- Connects a track sprocket to its drive shaft on a 180 kg mower.
- Datum: the outboard end of the shaft bearing's inner ring, against which this part is clamped. The ring is 33.7 across; a seal surrounds it, and seal and housing end at least 8.8 inboard of the datum.
- Shaft: 25 across, ending 50.2 from the datum. Its key is 8 wide and 40 long, stands 3 proud, and is centred at 25.6.
- An M10 bolt in the shaft's end presses a 38 mm washer inward.
- Sprocket: a 12 mm plate with a 40.2 bore, mid-plane at 41.2, permanently joined to this part.
- Torque: 80 N m at peak, both ways.
- Mud and water. 600 needed each year.

The hub is turned from S235 bar, which welds well to the sprocket. It is 51.2 long, 1 mm longer than the shaft's free end, so the washer clamps the hub and not the shaft.

Towards the bearing it narrows from 45 to a 36 nose, which presses on the 33.7 ring and clears the seal. A shoulder at 35.2 sets the sprocket's inner face. The 40 mm seat beyond it is 16 long: 12 for the plate and 4 for the outer weld.

At 80 N m the key pushes with 80 / 0.0125 = 6,400 N over 32 × 3 mm, or 67 MPa. The 3.3 deep keyway leaves 3.7 of wall at the seat, over its corners. At the nose it leaves 1.7: the corners lie 16.3 from the axis and the nose's edge 18. With a 32 nose, only as wide as the ring needs, the edge would lie at 16, and the keyway would break out there by 0.3, leave a 0.2 skin that the broach would tear, and let in mud. The 36 nose overhangs the ring by 1.15 all round and still clears the seal, which ends inboard of the datum. Welding would pull a finished bore out of round, so the 25 bore is reamed and the keyway broached afterwards.

CAD program (FreeCAD, mm):

```python
"""Sprocket hub."""

import FreeCAD as App
import Part
from FreeCAD import Vector

WIDTH = 980
LEAD_IN = 0.5
TUBE = 30
RAIL_X = 330
RAIL_OUT = RAIL_X + TUBE / 2
BOSS_PROUD = 3  # the bearing's seat stands so far out of the chassis rail
TRACK_W = 130
TRACK_X = (WIDTH - TRACK_W) / 2
SPROCKET_T = 12
UNIT_BACK = 1.7
UNIT_RING = 34.1
UNIT_X = RAIL_OUT + BOSS_PROUD
SHAFT_D = 25
KEY_W = 8
HUB_D, HUB_SEAT, HUB_NOSE = 45, 40, 36  # the nose keeps a wall over the keyway's corners
HUB_X0, HUB_X1 = UNIT_X + UNIT_BACK + UNIT_RING, TRACK_X + SPROCKET_T / 2 + 4
CRANK_KEY = 6.35
GENERATOR_KEY = 5


def turned(profile):
    """A round piece about z from its (radius, z) outline."""
    points = [Vector(r, 0, z) for r, z in profile]
    face = Part.Face(Part.makePolygon(points + points[:1]))
    return face.revolve(Vector(0, 0, 0), Vector(0, 0, 1), 360)


def keyway_top(bore, width):
    """From the axis to the top of a hub's keyway."""
    return bore / 2 + {KEY_W: 3.3, GENERATOR_KEY: 2.3, CRANK_KEY: 2.9}[width]


length, shoulder, c = HUB_X1 - HUB_X0, TRACK_X - SPROCKET_T / 2 - HUB_X0, LEAD_IN
nose = (HUB_D - HUB_NOSE) / 2
hub = turned([
    (SHAFT_D / 2 + c, 0),
    (HUB_NOSE / 2, 0),
    (HUB_D / 2, nose),
    (HUB_D / 2, shoulder),
    (HUB_SEAT / 2, shoulder),
    (HUB_SEAT / 2, length - c),
    (HUB_SEAT / 2 - c, length),
    (SHAFT_D / 2, length),
    (SHAFT_D / 2, c),
])
keyway = Part.makeBox(keyway_top(SHAFT_D, KEY_W), KEY_W, length + 2, Vector(0, -KEY_W / 2, -1))

result = hub.cut(keyway)
Part.show(result)
```
